A forged tow eye has a flat, round collar of 20 mm, but has to be bolted against a round tube of 30 mm. Please design the seat between them.

The bolt's axis crosses the tube's axis at right angles. A sleeve 12.05 mm in diameter stands out of the tube there and must pass through your seat; its end stands 1.9 mm above the tube's crown, and the collar must touch the seat just before it touches the sleeve. The bolt clamps with 6 kN. At worst the tether tips the eye with 16 N m. The tube is anodised aluminium, and the boat works in silty river water. Quantity: 300 a year, two per boat.

The top is a flat disc of 20, the same as the collar, so the eye gets its full stance against tipping. It stands 2 mm above the tube's crown, 0.1 more than the sleeve, so the collar seats it first.

Underneath, a cope of R15 fits the tube. The tube falls away 3.8 mm at the disc's rim. I stop the skirt at 3.5, so the cope runs out in a blunt edge and still bears over almost the full width. The bore of 12.2 clears the sleeve.

I mill it from 6061-T6 and anodise it like the tube. At 300 a year a small milled part needs no tool of its own.

The model, in build123d:

```python
"""Eye saddle."""

from build123d import *

TUBE_D = 30
SADDLE_D, SADDLE_BORE, SADDLE_T, SADDLE_SKIRT = 20, 12.2, 2, 3.5
HIGH = (Align.CENTER, Align.CENTER, Align.MAX)
d = SADDLE_D
bore = SADDLE_BORE
thickness = SADDLE_T
skirt = SADDLE_SKIRT

with BuildPart() as seat:
    with Locations((0, 0, thickness)):
        Cylinder(d / 2, thickness + skirt, align=HIGH)
        Hole(bore / 2)
    with Locations((0, 0, -TUBE_D / 2)):
        Cylinder(TUBE_D / 2, 2 * d, rotation=(0, 90, 0), mode=Mode.SUBTRACT)

result = seat.part
```
